On each side of a patrol robot's frame, an arm must reach from the main rail out to the upright plate that holds the front body shell. Take the rail's flat outer face and the deck's top as datum. The rail is 31.75 mm high and stands on the deck, as the arm does. The plate's inner face is 129.8 mm out from the rail at a height of 15.9 mm, and leans 3° inward as it rises; its lower edge is 14 mm above the deck. The assembly fixture pushes two 6 mm pins up through the deck, 35 and 85 mm from the rail, to place the arm. Someone leaning on the shell can load the plate with 150 N in any direction. The robot works indoors on floors that are mopped; 200 arms are needed a year.

The arm is a short cantilever that has to sit flat on the deck, butt against the rail and meet a leaning plate. Square steel tube of 31.75 × 2 mm does all three: its flat sides are ready to weld, and its top comes level with the rail's.

It is sawn square at the rail and at 3° at the plate, so the underside is 130.6 mm long and the top 129.0 mm. The upper 17 mm of the end, where the plate is, then lies flat against it, with no wedge of weld to fill.

150 N at the end gives 19.5 N m at the rail, or about 9 MPa in the tube. The section is set by the rail's height, then, and not by strength.

Two 6 mm holes for the fixture's pins go through the lower wall only. The upper wall stays whole.

CAD program (CadQuery, mm):

```python
"""Front outrigger. Drawn on end: z runs outward from the rail's face at z = 0, x points up, and the deck's top is at x = -15.875. The constants for deck, rail and skirt are measured from the floor and the robot's middle."""

import math
import cadquery as cq

WALL = 3  # formed and printed covers
PLATE = 3.04
THICK = 4.76
TUBE, TUBE_WALL, TUBE_R = 31.75, 2, 3  # square steel tube
HALF_WIDTH, WAIST_Z = 315, 235
DRAFT = 3
DECK_Z = 150  # underside
DECK_TOP = DECK_Z + PLATE
FRAME_Z = DECK_TOP + TUBE / 2
RAIL_Y = 165
RAIL_OUT = RAIL_Y + TUBE / 2
JIG_PIN = 6
JIG_EDGE = 35
OUTRIGGER_PIN = 85


def square_tube(length, mitre=0, pins=()):
    """Stands on z = 0. A mitre lengthens its +x side. The welding jig's pins come through the deck into the -x wall."""
    flat = TUBE - 2 * TUBE_R
    bore = cq.Workplane("XY").rect(flat, flat).offset2D(TUBE_R - TUBE_WALL).extrude(length + TUBE)
    tube = cq.Workplane("XY").rect(flat, flat).offset2D(TUBE_R).extrude(length + TUBE).cut(bore)

    lean = math.radians(mitre)
    end = cq.Plane(
        origin=(0, 0, length),
        xDir=(math.cos(lean), 0, math.sin(lean)),
        normal=(-math.sin(lean), 0, math.cos(lean)),
    )
    tube = tube.cut(cq.Workplane(end).rect(2 * TUBE, 2 * TUBE).extrude(2 * TUBE))

    if pins:
        holes = (
            cq.Workplane("YZ", origin=(-TUBE / 2, 0, 0))
            .pushPoints([(0, z) for z in pins])
            .circle(JIG_PIN / 2)
            .extrude(4, both=True)
        )
        tube = tube.cut(holes)
    return tube


OUTRIGGER_PINS = (JIG_EDGE, OUTRIGGER_PIN)
SKIRT_Y = HALF_WIDTH + (WAIST_Z - FRAME_Z) * math.tan(math.radians(DRAFT))  # at the frame's height
OUTRIGGER_L = SKIRT_Y - (WALL + THICK) / math.cos(math.radians(DRAFT)) - RAIL_OUT

result = square_tube(OUTRIGGER_L, -DRAFT, pins=OUTRIGGER_PINS)
```
